Four battery leads in a drone must be held so that a pull on them never reaches their solder joints on a circuit board. They are 6.5 mm thick over soft silicone insulation, carry up to 50.4 V, and run fore and aft side by side at x = -18, -6, 6 and 18 mm from the centre line, with their axes 11.25 mm above a metal plate. Two pieces, one below the leads and one above, are drawn down by M3 screws into nuts in the plate at x = -26 and 26. Fore and aft, the room runs from 64 to 96 mm behind the aircraft's centre, with the screws at 78 mm; a deck lies 48 mm above the plate. The hardest pulls come when the deck is off and the sockets hang on their leads. At 250 aircraft a year, 500 pieces are needed.

The clamp must grip soft cable without cutting it, and must insulate. At 500 a year a mould does not pay, so I print it in PA12.

I make both pieces alike. Each is 11.25 mm high, so the lower one stands on the plate and brings the leads to their height, and the upper one is the same piece turned over. That spends a little nylon above the leads and saves a second part.

The half-round grooves have a radius of 2.95 mm against the lead's 3.25 mm, so each side bites 0.3 mm into the silicone. The body is 60 x 10 mm, with 4.1 mm of flat nylon between grooves where the pieces meet. The screw holes are 3.4 mm, since printed holes come out tight. They sit just outside the outer leads, which keeps the span that the screws must bend short.

Sharp groove edges could cut the silicone where a hanging lead bends over the end of its groove, and nip it where the two pieces close, since each groove is 0.6 mm narrower than its lead. So I round the grooves to a radius of 1 mm at both ends and 1.2 mm along the split. The flat faces then begin 3.97 mm from a lead's axis, clear of its 3.25 mm radius, and the middle 8 mm of each groove keeps its full bite. The end rounding runs on round the whole face where the pieces meet.

The part in CadQuery (millimetres):

```python
"""Lead clamp. One half; z = 0 is the face where the two meet, y = 0 the line of the screws, 78 mm behind the aircraft's centre."""

import cadquery as cq

PLATE_T = 2.66
ARM_T = 12.7
Z_BOTTOM = 4  # underside of the aircraft's lowest plate, above the ground
Z_ARM = Z_BOTTOM + PLATE_T
Z_MIDDLE = Z_ARM + ARM_T
Z_BAY = Z_MIDDLE + PLATE_T
M3_HOLE = 3.2
BATTERY_D = 6.5
SPACER_H = 6
POWER_T = 2
PACK_PLUS_X = 6
PACK_MINUS_X = 18
PACK_PAD_Y = 55
CLAMP_L = 60
CLAMP_W = 10
CLAMP_SCREW_X = 26
CLAMP_BITE = 0.3
CLAMP_LIP_R = 1.2  # groove edges along the split; larger than the next, which runs round them
CLAMP_MOUTH_R = 1  # groove ends, where a hanging lead bends
Z_POWER = Z_BAY + SPACER_H
Z_POWER_TOP = Z_POWER + POWER_T
Z_PACK_LEADS = Z_POWER_TOP + BATTERY_D / 2


def both_sides(points):
    return [(side * x, *rest) for x, *rest in points for side in (1, -1)]


PACK_PADS = both_sides([(PACK_PLUS_X, PACK_PAD_Y), (PACK_MINUS_X, PACK_PAD_Y)])
CLAMP_H = Z_PACK_LEADS - Z_BAY

grooves = (
    cq.Workplane("XZ")
    .pushPoints([(x, 0) for x, _ in PACK_PADS])
    .circle(BATTERY_D / 2 - CLAMP_BITE)
    .extrude(CLAMP_W, both=True)
)

clamp = (
    cq.Workplane("XY")
    .rect(CLAMP_L, CLAMP_W)
    .extrude(CLAMP_H)
    .edges("|Z")
    .fillet(2)
    .cut(grooves)
)
# The outermost two edges along y are the body's own sides
clamp = clamp.faces("<Z").edges("|Y").edges("(not <X) and (not >X)").fillet(CLAMP_LIP_R)
# From the groove ends this rounding follows the smooth edge round the whole split face
clamp = (
    clamp.edges("%CIRCLE")
    .filter(lambda edge: edge.radius() > BATTERY_D / 2 - 1)
    .fillet(CLAMP_MOUTH_R)
)
clamp = (
    clamp.faces(">Z")
    .workplane(origin=(0, 0, 0))
    .rarray(2 * CLAMP_SCREW_X, 1, 2, 1)
    .hole(M3_HOLE + 0.2)
)

result = clamp
```
